A 2.5-inch drive sits between two steel rails in a server tray, with about 0.6 mm between its side and each rail's inner face. One spring in each rail, 400,000 a year, has to centre the drive and earth it to the bay's wall, which is 0.5 to 0.7 mm beyond the rail's outer face. The drive slides in from the rear. The rail is 0.8 mm thick. Measured rearward from the back of the tray's bezel, it has a window from 26 to 50 mm and a slot from 57 to 58.8 mm, both 4.4 mm high and in line. Two studs on its outer face, 2 mm thick and 0.4 mm proud, stand at 62 and 74 mm and can be peened. Between them, in line with the openings, the rail has two 1.8 mm jig holes at 65.5 and 70.5 mm, which the spring must repeat. Nothing on the outside may come within 0.1 mm of the bay's wall except where contact is wanted.

Contact on both sides of the rail calls for a leaf that passes through it. The tail lies outside on the two studs, with 2.1 mm holes, and the strip then goes in through the slot and runs forward along the inner face. Over the window it swells slightly outward to a knee, then slopes inward to a tip about 4.5 mm inside the rail.

A drive arriving from the rear meets that slope and pushes the tip out by about 4 mm. This moves the knee through the window onto the bay's wall. The last bit of the tip bends back, so no edge scrapes the drive.

I use hard 301 stainless, 0.2 mm thick and 3.8 mm wide, which passes the 4.4 mm openings. Once the knee rests on the bay's wall, the 9.5 mm from knee to tip does most of the bending. I expect about 2 N on the drive, to be tested. That gives 2 x 9.5 / (3.8 x 0.2² / 6) = 750 MPa at the knee, which this temper takes without a set. It is stamped and bent in a progressive die, with inside radii of 0.8 mm, four thicknesses.

CAD program (OpenSCAD, mm):

```openscad
// Leaf spring. The drive pushes the tip outward, and the knee swells through the rail's window onto the bay's wall.

$fn = 96;
eps = 0.01;

RAIL_T = 0.8;
DRIVE_GAP = 70.1;
DIMPLE_H = 0.45;
RAIL_IN = DRIVE_GAP / 2 + DIMPLE_H;
RAIL_OUT = RAIL_IN + RAIL_T;
LEAF_T = 0.2;
LEAF_W = 3.8;
LEAF_R = 0.8;
STAKES_X = [62, 74];
STAKE_HOLE_D = 2.1;
JIG_HOLES_X = [65.5, 70.5];
JIG_HOLE_D = 1.8;
LEAF_LINE = [[76, RAIL_OUT + LEAF_T / 2], [58.4, RAIL_OUT + LEAF_T / 2],
             [57.4, RAIL_IN - LEAF_T / 2], [49, RAIL_IN - LEAF_T / 2],
             [39, RAIL_IN + RAIL_T / 2], [30.8, 31], [29.4, 31.3]];
LEAF_RADII = [for (i = [1:5]) LEAF_R];

function heading(a, b) = atan2(b.y - a.y, b.x - a.x);

// Unit vector to the left of a heading
function left(h) = [-sin(h), cos(h)];

// Signed angle between two headings, the short way round
function turn(h0, h1) =
    let (d = h1 - h0) d > 180 ? d - 360 : d < -180 ? d + 360 : d;

// One side of the strip, at a distance aside to the left of line
function strip_side(line, radii, thickness, aside) =
    let (n = len(line)) [
        line[0] + aside * left(heading(line[0], line[1])),
        for (i = [0:len(radii) - 1])
            let (
                corner = line[i + 1],
                h = heading(line[i], corner),
                bend = turn(h, heading(corner, line[i + 2])),
                r = radii[i] + thickness / 2,
                setback = r * tan(abs(bend) / 2),
                to_centre = sign(bend) * r,
                centre = corner - setback * [cos(h), sin(h)] + to_centre * left(h),
                steps = ceil($fn * abs(bend) / 360)
            )
            for (k = [0:steps])
                centre + (aside - to_centre) * left(h + bend * k / steps),
        line[n - 1] + aside * left(heading(line[n - 2], line[n - 1]))
    ];

// The section of a strip whose middle follows line, with these inner radii at its bends.
module strip(line, radii, thickness) {
    // Out along one side, back along the other
    out = strip_side(line, radii, thickness, thickness / 2);
    back = strip_side(line, radii, thickness, -thickness / 2);
    polygon(concat(out, [for (i = [len(back) - 1:-1:0]) back[i]]));
}

module holes(holes_x, hole_d) {
    for (x = holes_x)
        translate([x, RAIL_OUT - eps, 0])
            rotate([-90, 0, 0])
                cylinder(d = hole_d, h = LEAF_T + 2 * eps);
}

module leaf() {
    difference() {
        linear_extrude(LEAF_W, center = true)
            strip(LEAF_LINE, LEAF_RADII, LEAF_T);
        holes(STAKES_X, STAKE_HOLE_D);
        holes(JIG_HOLES_X, JIG_HOLE_D);
    }
}

leaf();
```
